Battery, electronics and motor of a pool robot sit dry in a pod; this is its lower shell, for 2 m of water, 50,000 a year. Heights are from its underside, angles from +x. It drops through a tray opening 113.2 mm across, 114.5 mm at 40 mm up. The lid closes it at 72 mm: a skirt 108.1 mm across with an O-ring of 2.5 mm cord, six screws on a radius of 65.5 mm, and a 3 mm dowel at (0, -59.6). Ballast discs, 103 mm across and 8 mm high in all, lie on the floor 3 mm up; a cradle above them is fixed at (9, ±20) and (-40, 0), 11 mm up. A rubber switch cover, 29.5 mm across with a 27.4 mm neck gripped up to 7 mm, sits at radius 36.8 mm, 107°. A charging socket of 14.5 x 9.5 mm is potted in at 40.4 mm, 255°.

Water pressure and the lid's seal govern this shell. At 0.2 bar a 3 mm floor of 53 mm radius sees 0.75 x 0.02 x 53² / 3² = 4.7 MPa, perhaps three times that at the edge of the switch's opening, and bends about 0.4 mm, so PC-ABS at 3 mm is enough. One moulding brings all seats and bosses with it.

The shell is 112 mm across at the foot and widens by 1° of draft, which leaves about 0.5 mm in the tray's opening.

The O-ring is squeezed radially, from 2.5 to 1.9 mm, in a seat of 111.9 mm. So neither the screws' pull nor a bowed lid unloads it. A ring groove cores the 6 mm flange outside that seat and leaves 2.5 mm of wall, so that the seat doesn't sink.

A recess 2 mm deep takes the switch cover flush, with a raised collar to grip its neck. A well with 1.8 mm walls holds the socket's resin. Three bosses rise through the ballast to the cradle.

The part in FreeCAD (millimetres):

```python
"""Pod base. Its underside lies at z = 14, so heights here are 14 more than those from the underside."""

import math
import FreeCAD as App
import Part
from FreeCAD import Vector

DRAFT, LEAST_DRAFT = 1, 0.55
POD_WALL = 3
PILOT = 2.4
BOSS_D = 7
FLOOR_Z = 14
POD_R, POD_TOP, POD_FLANGE_R, POD_FLANGE_T, LID_T = 56, 86, 63, 6, 3
POD_FLOOR = FLOOR_Z + POD_WALL
GASKET_GAP = 1.9
GASKET_ROOM = 3.1
LID_SCREW_R = 65.5
LID_SCREWS = 6
DOWEL_AT, DOWEL_D, DOWEL_L = (0, -59.6), 3, 4  # the lid goes on one way only
SWITCH_R, SWITCH_ANGLE, COVER_D, COVER_SEAT, COVER_HOLE, COVER_NECK_TOP = 36.8, 107, 29.5, 16, 27.4, 21
SOCKET_R = 40.4
SOCKET_ANGLE = 255
SOCKET_L = 14.5
SOCKET_W = 9.5
WELL_L, WELL_W, WELL_WALL, WELL_TOP = 21, 16, 1.8, 24  # the socket is potted in this well
BALLAST_T = 2
BALLAST_PLATES = 4
CRADLE_Z = POD_FLOOR + BALLAST_PLATES * BALLAST_T
CRADLE_SCREWS = ((9, 20), (9, -20), (-40, 0))


def around(angles, r=0):
    """Places on a circle, each with its x pointing outward."""
    return [App.Placement(Vector(), App.Rotation(Vector(0, 0, 1), a)) * App.Placement(Vector(r, 0, 0), App.Rotation())
            for a in angles]


def put(shape, places):
    """Copies of a shape, one at each place."""
    return [shape.transformed(place.toMatrix()) for place in places]


def lean(height, draft=DRAFT):
    return abs(height) * math.tan(math.radians(draft))


def rod(d, z0, z1):
    return Part.makeCylinder(d / 2, abs(z1 - z0), Vector(0, 0, min(z0, z1)))


def peg(d, root, tip, draft=DRAFT):
    """A drafted boss or core pin, d across at its tip."""
    return Part.makeCone(d / 2 + lean(tip - root, draft), d / 2, abs(tip - root), Vector(0, 0, root), Vector(0, 0, tip - root))


def pilot(d, mouth, end):
    """A cored hole for a thread-forming screw, d across at its mouth."""
    return peg(d - 2 * lean(end - mouth, LEAST_DRAFT), mouth, end, LEAST_DRAFT)


def rib(x0, x1, y0, y1, root, tip, draft=0.6):
    """A drafted rib or wall with that footprint at its root."""
    outlines = []
    for z, d in ((root, 0), (tip, lean(tip - root, draft))):
        corners = [(x0 + d, y0 + d), (x1 - d, y0 + d), (x1 - d, y1 - d), (x0 + d, y1 - d), (x0 + d, y0 + d)]
        outlines.append(Part.makePolygon([Vector(x, y, z) for x, y in corners]))
    return Part.makeLoft(outlines, True, True)


def turned(*points):
    """An outline of r, z revolved about Z."""
    outline = Part.makePolygon([Vector(r, 0, z) for r, z in points + points[:1]])
    return Part.Face(outline).revolve(Vector(0, 0, 0), Vector(0, 0, 1), 360)


def rounded(length, width, radius, z):
    """The outline of a rounded rectangle, centred on Z."""
    x, y = length / 2 - radius, width / 2 - radius
    centres = ((x, y), (-x, y), (-x, -y), (x, -y))
    arcs = [Part.makeCircle(radius, Vector(cx, cy, z), Vector(0, 0, 1), 90 * i, 90 * i + 90)
            for i, (cx, cy) in enumerate(centres)]
    edges = []
    for i, arc in enumerate(arcs):
        edges += [Part.makeLine(arcs[i - 1].Vertexes[-1].Point, arc.Vertexes[0].Point), arc]
    return Part.Wire(edges)


AT_SWITCH, AT_SOCKET = around([SWITCH_ANGLE], SWITCH_R), around([SOCKET_ANGLE], SOCKET_R)
POD_MOUTH_R = POD_R - POD_WALL + lean(POD_TOP - POD_FLOOR)
SPIGOT_R = POD_MOUTH_R - 0.15


def well(grow):
    root, tip = (POD_FLOOR, WELL_TOP) if grow else (WELL_TOP, POD_FLOOR)
    length, width, radius = WELL_W + 2 * grow, WELL_L + 2 * grow, 1 + grow
    d = lean(tip - root)
    return Part.makeLoft([rounded(length, width, radius, root),
                          rounded(length - 2 * d, width - 2 * d, radius - d, tip)], True, True)


flange = POD_TOP - POD_FLANGE_T
base = peg(2 * POD_R, POD_TOP, FLOOR_Z)
base = base.makeFillet(1, [e for e in base.Edges if abs(e.BoundBox.ZMax - FLOOR_Z) < 0.01])
base = base.fuse(peg(2 * POD_FLANGE_R, POD_TOP, flange)).removeSplitter()

lid_screws = around([i * 360 / LID_SCREWS for i in range(LID_SCREWS)], LID_SCREW_R)
bosses = put(peg(BOSS_D, POD_TOP, POD_TOP - 10), lid_screws)
ribs = put(rib(-5, 0, -BOSS_D / 2 + 0.2, BOSS_D / 2 - 0.2, POD_TOP, POD_TOP - LID_T), lid_screws)
base = base.fuse(bosses + ribs).removeSplitter()
base = base.cut(put(pilot(PILOT, POD_TOP, POD_TOP - 8), lid_screws))

base = base.cut(peg(2 * (POD_R - POD_WALL), POD_TOP, POD_FLOOR))
r, z = SPIGOT_R + GASKET_GAP, POD_TOP - GASKET_ROOM
base = base.cut(turned((0, z), (r, z), (r, POD_TOP - 0.8), (r + 0.35, POD_TOP), (0, POD_TOP)))
base = base.cut(turned((r + 2.5, POD_TOP), (r + 2.6, z), (r + 4.6, z), (r + 4.7, POD_TOP)))  # cores the flange, so that the gasket's seat doesn't sink
base = base.cut(peg(DOWEL_D + 0.2, POD_TOP, POD_TOP - DOWEL_L - 0.4).translated(Vector(*DOWEL_AT, 0)))

cradle_screws = [App.Placement(Vector(x, y, 0), App.Rotation()) for x, y in CRADLE_SCREWS]
base = base.fuse(put(peg(BOSS_D - 0.5, POD_FLOOR, CRADLE_Z), cradle_screws)).removeSplitter()
base = base.cut(put(pilot(PILOT, CRADLE_Z, POD_FLOOR - 0.5), cradle_screws))

base = base.fuse(put(peg(COVER_D + 4.5, POD_FLOOR, COVER_NECK_TOP), AT_SWITCH)).removeSplitter()
base = base.cut(put(rod(COVER_D, FLOOR_Z, COVER_SEAT), AT_SWITCH))
base = base.cut(put(peg(COVER_HOLE, COVER_NECK_TOP, COVER_SEAT, LEAST_DRAFT), AT_SWITCH))

base = base.fuse(put(well(WELL_WALL), AT_SOCKET)).removeSplitter()
base = base.cut(put(well(0), AT_SOCKET))
length, width = SOCKET_W + 0.2, SOCKET_L + 0.2
socket = Part.makeBox(length, width, 2 * CRADLE_Z, Vector(-length / 2, -width / 2, -CRADLE_Z))
base = base.cut(put(socket, AT_SOCKET))

result = base
Part.show(result)
```
